- Holds four replaceable needle electrodes, at about 4 kV, on the back wall of a balance's glass chamber.
- Datum: panel centre on the wall's chamber face; depth is positive into the chamber.
- Electrodes at (±25, ±15). Each has a 12 mm stem with two opposite lugs, 4 mm wide, 2 mm thick, reaching 8.3 mm from the axis. A 22 mm flange sits 2.6 mm in front of the lugs, its underside at -3.9 mm.
- Users push an electrode in and lock it with a 45° turn, without tools. It must click and stay. A contact behind pushes it forward with 1 N.
- Wall: 3 mm thick, with two upright slots 29 mm wide round the electrode positions. Screws come from behind through holes at (0, ±24), which have recesses 7 mm wide and 1 mm deep in front.
- A live circuit board lies at -15.5 mm.
- Wiped with 70% ethanol. 3,000 a year.

Four sockets with bayonets and springs in one insulating piece point to injection moulding. Flame-retardant polycarbonate suits the 4 kV, and it is tough enough for moulded springs.

- **Sockets:** each is a 25 mm well that reaches back through the wall's slot. Its floor has a 12.3 mm hole with two notches for the lugs, and stops 45° apart.
- **Seat:** the floor is 2.5 mm thick under the flange, against 2.6 mm between flange and lugs. That 0.1 mm lets the electrode turn without wobbling.
- **Click:** the lugs pass 0.3 mm ridges on two arms, 1.2 mm thick, cut free in the floor. After the play is used up an arm bends 0.2 mm. Once locked it is straight again, so it doesn't creep. The torque is to be tried on first mouldings.
- **Shell:** 2 mm walls stand 7 mm proud of the wall.
- **Fixing:** two 6.2 mm bosses drop into the wall's recesses and locate the panel. Their screw holes are blind, so no screw shows in the chamber.
- **Empty socket:** the panel doesn't guard the 4 kV while an electrode is out: a fingertip fits the 12.3 mm hole and reaches the live contact, and the board lies only 9 mm behind the floor. So raised letters between the sockets, 4 mm high and 0.5 mm proud, say "Unplug balance before electrode removal". A warning can be missed, so the board's designer is asked for a 100 MΩ high-voltage resistor between the supply and each contact, out of reach of the holes. It holds a touch to 4 kV / 100 MΩ = 0.04 mA, and the panel isn't to be used without it.

CAD program (FreeCAD, mm):

```python
"""Ionizer panel."""

import math

import FreeCAD as App
import Part
from FreeCAD import Vector

DRAFT = 1
PILOT = 2.3
BOSS = 6.2
ION_W = 102
ION_H = 74
ION_PROUD = 7
SOCKET_X, SOCKET_Z, SOCKET_D, WELL_D, WELL_FLOOR, ION_WALL = 25, 15, 28, 25, 4.5, 2
SOCKETS = [(s * SOCKET_X, t * SOCKET_Z) for s in (1, -1) for t in (1, -1)]
CAGE_D = 22
CAGE_Z = 0.6
RIDGE_ANGLE, RIDGE_H, CAGE_PLAY = 21, 0.3, 0.1
CATCH_T, CATCH_R, CATCH_SLOT = 1.2, 8.8, 1  # the spring arms that carry the ridges
STEM_D = 12
LUG_R = 8.3
LUG_W = 4
LOCK_ANGLE = 45
PANEL_SCREWS, PANEL_SEAT = [(0, 24), (0, -24)], 1
WARNING = "UNPLUG", "BALANCE", "BEFORE", "ELECTRODE", "REMOVAL"
LETTER_W, LETTER_H, LETTER_PITCH, LINE_PITCH = 2, 3.5, 3.1, 5.5
STROKE = 0.5  # width of the letters' strokes, and their height over the front
# Each letter's strokes, as ways over a grid numbered like a telephone's keys
LETTERS = {
    "A": "74269 46", "B": "7125697 45", "C": "3179", "D": "712687", "E": "3179 46", "F": "317 46", "G": "317965", "L": "179",
    "M": "71539", "N": "7193", "O": "13971", "P": "71364", "R": "71364 59", "T": "13 28", "U": "1793", "V": "183",
}
ORIGIN, UP = Vector(0, 0, 0), Vector(0, 0, 1)


def grown(box, by):
    return box[0] - by, box[1] + by, box[2] - by, box[3] + by


def outline(box, z, r=0):
    """A rectangular wire at height z, with corners of radius r."""
    u0, u1, v0, v1 = box
    if not r:
        return Part.makePolygon([Vector(u, v, z) for u, v in ((u0, v0), (u1, v0), (u1, v1), (u0, v1), (u0, v0))])
    centres = [(u1 - r, v1 - r), (u0 + r, v1 - r), (u0 + r, v0 + r), (u1 - r, v0 + r)]
    arcs = [Part.makeCircle(r, Vector(u, v, z), UP, 90 * i, 90 * i + 90) for i, (u, v) in enumerate(centres)]
    edges = []
    for arc, following in zip(arcs, arcs[1:] + arcs[:1]):
        edges += [arc, Part.makeLine(arc.Vertexes[-1].Point, following.Vertexes[0].Point)]
    return Part.Wire(edges)


def pad(box, depth, draft, r=0):
    """Extrudes a rectangle from z = 0; the draft narrows it on its way."""
    inset = abs(depth) * math.tan(math.radians(draft))
    end = outline(grown(box, -inset), depth, r - inset if r else 0)
    return Part.makeLoft([outline(box, 0, r), end], True, True)


def pegs(z, places, d, depth, draft=0):
    """Round solids from height z; the draft narrows them on their way."""
    r, height, way = d / 2, abs(depth), Vector(0, 0, depth)
    if not draft:
        return [Part.makeCylinder(r, height, Vector(x, y, z), way) for x, y in places]
    end = r - height * math.tan(math.radians(draft))
    return [Part.makeCone(r, end, height, Vector(x, y, z), way) for x, y in places]


def sweep_room(z, height):
    """A lug's way from stop to stop."""
    r = CATCH_R + CATCH_SLOT
    side = math.degrees(math.asin(LUG_W / 2 / r))
    arc = Part.makeCircle(r, Vector(0, 0, z), UP, -side, LOCK_ANGLE + side)
    half = math.radians(LOCK_ANGLE / 2)
    reach = LUG_W / 2 / math.sin(half)
    apex = Vector(-reach * math.cos(half), -reach * math.sin(half), z)
    wire = Part.Wire([
        Part.makeLine(apex, arc.Vertexes[0].Point),
        arc,
        Part.makeLine(arc.Vertexes[-1].Point, apex),
    ])
    return Part.Face(wire).extrude(Vector(0, 0, height))


def lettering(lines, z):
    """Letters that stand out of a face at height z, rooted in it, centred on the panel."""
    letters = []
    for row, line in enumerate(lines):
        for column, letter in enumerate(line):
            x = (column - (len(line) - 1) / 2) * LETTER_PITCH
            y = ((len(lines) - 1) / 2 - row) * LINE_PITCH
            strokes = []
            for path in LETTERS[letter].split():
                keys = [divmod(int(key) - 1, 3) for key in path]
                points = [Vector(x + (u - 1) * LETTER_W / 2, y + (1 - v) * LETTER_H / 2, z - STROKE) for v, u in keys]
                for start, end in zip(points, points[1:]):
                    way = end - start
                    bar = Part.makeBox(way.Length + STROKE, STROKE, 2 * STROKE, Vector(-STROKE / 2, -STROKE / 2, 0))
                    strokes.append(bar.rotated(ORIGIN, UP, math.degrees(math.atan2(way.y, way.x))).translated(start))
            letters.append(strokes[0].fuse(strokes[1:]).removeSplitter())
    return letters


box = (-ION_W / 2, ION_W / 2, -ION_H / 2, ION_H / 2)
ceiling, back, seat = ION_PROUD - ION_WALL, -WELL_FLOOR - ION_WALL, CAGE_Z - CAGE_PLAY

panel = pad(box, ION_PROUD, 2, 4)
panel = panel.makeFillet(1.5, [e for e in panel.Edges if e.CenterOfMass.z > ION_PROUD - 0.01])
panel = panel.cut(pad(grown(box, -ION_WALL), ceiling, 2, 2))
panel = panel.fuse(
    pegs(ceiling, SOCKETS, SOCKET_D, back - ceiling, DRAFT)
    + pegs(ceiling, PANEL_SCREWS, BOSS, -ceiling - PANEL_SEAT, DRAFT)
).removeSplitter()
panel = panel.cut(
    pegs(-PANEL_SEAT, PANEL_SCREWS, PILOT + 0.1, 6.6, 0.6)
    + pegs(ION_PROUD, SOCKETS, WELL_D, -ION_PROUD - WELL_FLOOR, DRAFT)
)
panel = panel.fuse(pegs(-WELL_FLOOR, SOCKETS, CAGE_D, seat)).removeSplitter()
panel = panel.cut(pegs(back, SOCKETS, STEM_D + 0.3, ION_WALL + seat))

# bayonet: notches, stops, and ridges on spring arms that click in behind the lugs
ridge = pad((7.1, 9.5, -0.45, 0.45), -RIDGE_H, 45).rotated(ORIGIN, UP, RIDGE_ANGLE)
notch = Part.makeBox(LUG_R + 1, LUG_W + 0.4, CATCH_T, Vector(0, -LUG_W / 2 - 0.4, 0))
notch = notch.rotated(ORIGIN, UP, LOCK_ANGLE)
room = sweep_room(CATCH_T, ION_WALL)
slot = sweep_room(-RIDGE_H, CATCH_T + RIDGE_H).cut(
    Part.makeCylinder(CATCH_R, CATCH_T + RIDGE_H + 2, Vector(0, 0, -RIDGE_H - 1))
)
locked_stop = Part.makeBox(2.9, 2, 2, Vector(6.6, -LUG_W / 2 - 2, -2))
free_stop = Part.makeBox(2.9, 2, 2, Vector(6.6, LUG_W / 2, -2)).rotated(ORIGIN, UP, LOCK_ANGLE)


def placed(shapes):
    """Copies of the shapes for both lugs of every socket."""
    return [
        shape.rotated(ORIGIN, UP, turn).translated(Vector(x, y, back))
        for x, y in SOCKETS
        for turn in (0, 180)
        for shape in shapes
    ]


panel = panel.fuse(placed([ridge]))
panel = panel.cut(placed([notch, room, slot]))
panel = panel.fuse(placed([locked_stop, free_stop])).removeSplitter()

# warning between the sockets: an empty one lets a fingertip reach the 4 kV contact
panel = panel.fuse(lettering(WARNING, ION_PROUD)).removeSplitter()

result = panel
Part.show(result)
```
